This is the floor of a small battery toy car, which ties the frame below to the motor box and battery holder above. Datum: the deck's centre, x to the rear, y to the right.

- Two rails, 97 mm long, stand below. Their tabs are 8 mm long, 3 mm thick and 3 mm high, at x ±32.5, y ±25.5. Two 0.15 mm slits split each tab into three fingers, which spring along its length.
- Two box walls stand above. Equal tabs point down at x -35 and -6, y -19.8 and 3.8.
- A 2 mm steel mast turns upright at x -0.5, y 19.5. A 3.6 mm collar on it, just below, must not pass.
- A battery holder of 33 x 58 mm is taped on at x 30, y -1.
- A drive band and the wheels limit the width: stay between y -31.8 and 32.2.
- A child assembles it by hand, without glue. Indoor use.
- 50,000 a year.

Everything here meets in one plane, so a flat plate does the job: 3 mm plywood, as thick as the tabs are high, so that they end flush. It is laser cut, which lets the slots follow each batch's real thickness.

The eight slots are 7.92 x 2.92 mm, 0.08 under the tabs each way, and hold by that squeeze alone.

The outline is 98 x 60 mm. The length covers the 97 mm rails. The width leaves 3 mm of wood outside the rail slots, and the edge stays 1.8 mm clear of the band. Corners are rounded to 2.5 mm for small hands.

The mast runs in a plain 2.2 mm hole. That is bearing enough for a slow shaft, and the wood round it stops the 3.6 mm collar from rising.

CAD program (build123d, mm):

```python
"""Deck."""

from build123d import *

PLY = 3  # a pale plywood such as basswood; set to each batch's measured thickness, which all slots follow
GRIP = 0.08  # slots are this much smaller than their tabs
TAB = 8
CORNER = 2.5
BEARING_D = 2.2  # running hole in the wood
DECK_L, DECK_W = 98, 60
RAIL_GAP = 48
RAIL_TAB_X = 32.5
BOX_Y = -8
BOX_GAP = 20.6
CROSS_X = -0.5
WALL_TAB_X = (-35, -6)
WALL_Y = (BOX_GAP + PLY) / 2  # middle of a wall from the middle of the box
MAST_Y = 19.5


def slots(places):
    """Slots for tabs from (x, y, turn, length)."""
    with BuildSketch() as sketch:
        for x, y, turn, length in places:
            with Locations(Location((x, y), turn)):
                Rectangle(length - GRIP, PLY - GRIP)
    return sketch.sketch


RAIL_TABS = [(side * RAIL_TAB_X, 0, 0, TAB) for side in (-1, 1)]

with BuildPart() as deck:
    with BuildSketch():
        RectangleRounded(DECK_L, DECK_W, CORNER)
        add(slots([(x, side * (RAIL_GAP + PLY) / 2, 0, TAB) for x, *_ in RAIL_TABS for side in (-1, 1)]), mode=Mode.SUBTRACT)
        add(slots([(x, BOX_Y + side * WALL_Y, 0, TAB) for x in WALL_TAB_X for side in (-1, 1)]), mode=Mode.SUBTRACT)
        with Locations((CROSS_X, MAST_Y)):
            Circle(BEARING_D / 2, mode=Mode.SUBTRACT)
    extrude(amount=PLY)

result = deck.part
```
